We need the blade for the wheels of a small four-stage water pump. Six go in each wheel, standing on edge between two flat sheets.

- The sheets are 3 mm apart and 95 mm across. The front one is flat only outside 39.2 mm diameter, where it leaves its inlet neck.
- The wheel turns at 2,850 rpm. It passes 2.4 m³/h, of which 0.4 is an estimated leak back to the inlet. Water arrives without swirl and should enter without shock.
- All four wheels share a motor of 550 W, which must not be overloaded at high flow.
- Full torque is 1.85 N m over 24 blades, or 0.077 N m each.
- The water is clean, up to 60 °C, and must stay free of rust.
- At 20,000 pumps a year we need 480,000 blades, placed by hand in a fixture.

The angle at the inner end comes from the flow. At 19.7 mm radius, 2.4 m³/h through 2π × 19.7 × 3 = 371 mm² moves outward at 1.8 m/s, while the wheel moves at 5.9 m/s. That asks for 17°, or about 19° once the blades' own thickness narrows the opening. I take 18°.

One arc of 34 mm radius over 110°, with its centre 16.5 mm from the shaft, gives that angle and 15° at the tip. Leaning so far back keeps the power from climbing steeply at high flow. The blade starts where the front sheet becomes flat and ends just inside the rim.

It is a strip of 304, 3 mm wide and 0.8 mm thick, blanked and curved in a press tool. The water pushes square to the blade, so its force passes through the arc's centre and has a lever of only about 16 mm about the shaft. That makes 0.077 / 0.016 = 4.8 N, which is still so little that strength does not set the thickness. Thicker sheet would block more than the eighth of the inlet already lost.

Both ends and both edges are alike, so it cannot be loaded the wrong way round.

The part in CadQuery (millimetres):

```python
"""Impeller blade. The origin is the centre of its arc, not the shaft; centre and start only place it in the wheel."""

import cadquery as cq

SHEET = 0.8
BLADE = dict(r=34, centre=16.5, start=202, arc=110, width=3)  # 18 degrees at the eye, 15 at the tip

size = BLADE

result = (
    cq.Workplane("XZ")
    .moveTo(size["r"], size["width"] / 2)
    .rect(SHEET, size["width"])
    .revolve(size["arc"], (0, 0, 0), (0, 1, 0))
)
```
